- Shows the operator of a drilling and milling head where the depth stop stands. Customers' drawings are in inches.
- The pointer is the top edge of a round stop nut, 32 mm across, that moves up and down over 127 mm (5 in).
- Datum: that edge at its lowest, where the quill has its full stroke; this is zero.
- Mounting face: a flat, milled, upright strip of cast iron, left of the nut. It is 17 mm wide, from 20 to 37 mm left of the nut's axis, and runs from 33 below zero to 149 above.
- Near its top a 3 mm pin stands out of this face, 27 mm left of the nut's axis, in a slot 5 mm wide that starts 140.5 above zero. The pin moves up and down, and at its lowest reaches down to 141.5 above zero. A second pin, on the quill's stop block, travels up and down in front of the face, 4.5 mm off it.
- The nut has its own finer marks, so tenths of an inch are enough here. They are metric: twenty to a turn of 1 mm, so 0.05 mm (0.002 in) each. A tenth of an inch is 2.54 turns, so they measure a small move of the nut, and don't divide the space between two lines.
- No load. Coolant, oil and chips, and wiping with a rag.
- 300 pieces a year.

Five inches of travel in tenths needs 51 lines, 2.54 mm apart. Every fifth is 7 mm long and the others 4, so half inches can be found without counting. All start from the edge nearest the nut, which leaves only 5 mm between line and pointer.

The plate is 14 mm wide, so it fits the 17 mm strip, and 155 long. That is 14 mm more than the travel at each end, where an M3 screw hole sits clear of the lines. The 3.4 mm holes let the plate shift 0.2 mm each way when zero is set. Its top end, 141 above zero, stays 0.5 mm under the pin in the face, or 0.3 with the plate shifted right up. The screws need button heads: 1.65 high on the 0.8 plate, they stand 2.45 off the face and clear the stop block's pin by 2 mm.

Nothing loads it, so thin sheet will do: 0.8 mm aluminium, which coolant doesn't rust. The laser engraves the lines and cuts the outline in one setting, so lines and holes agree, and there's no tool to pay for. The lines are 0.3 deep, so wiping doesn't remove them.

CAD program (FreeCAD, mm):

```python
"""Depth scale, lying on its back: y points up the machine from zero, and x = 0 is 28 mm left of the nut's axis."""

import FreeCAD as App
import Part
from FreeCAD import Vector

QUILL_STROKE = 127
CLEAR = 3.4
SCALE_T, TICK_W, TICK_DEPTH = 0.8, 0.4, 0.3

scale = Part.makeBox(14, QUILL_STROKE + 28, SCALE_T, Vector(-7, -14, 0))
upright = [e for e in scale.Edges if e.BoundBox.ZLength > SCALE_T / 2]
scale = scale.makeFillet(2, upright)

cuts = []
for k in range(51):
    length = 7 if k % 5 == 0 else 4
    corner = Vector(7 - length, 2.54 * k - TICK_W / 2, SCALE_T - TICK_DEPTH)
    cuts.append(Part.makeBox(length + 1, TICK_W, TICK_DEPTH + 1, corner))
for y in (-8, QUILL_STROKE + 8):
    cuts.append(Part.makeCylinder(CLEAR / 2, SCALE_T + 2, Vector(0, y, -1)))

result = scale.cut(cuts)
Part.show(result)
```
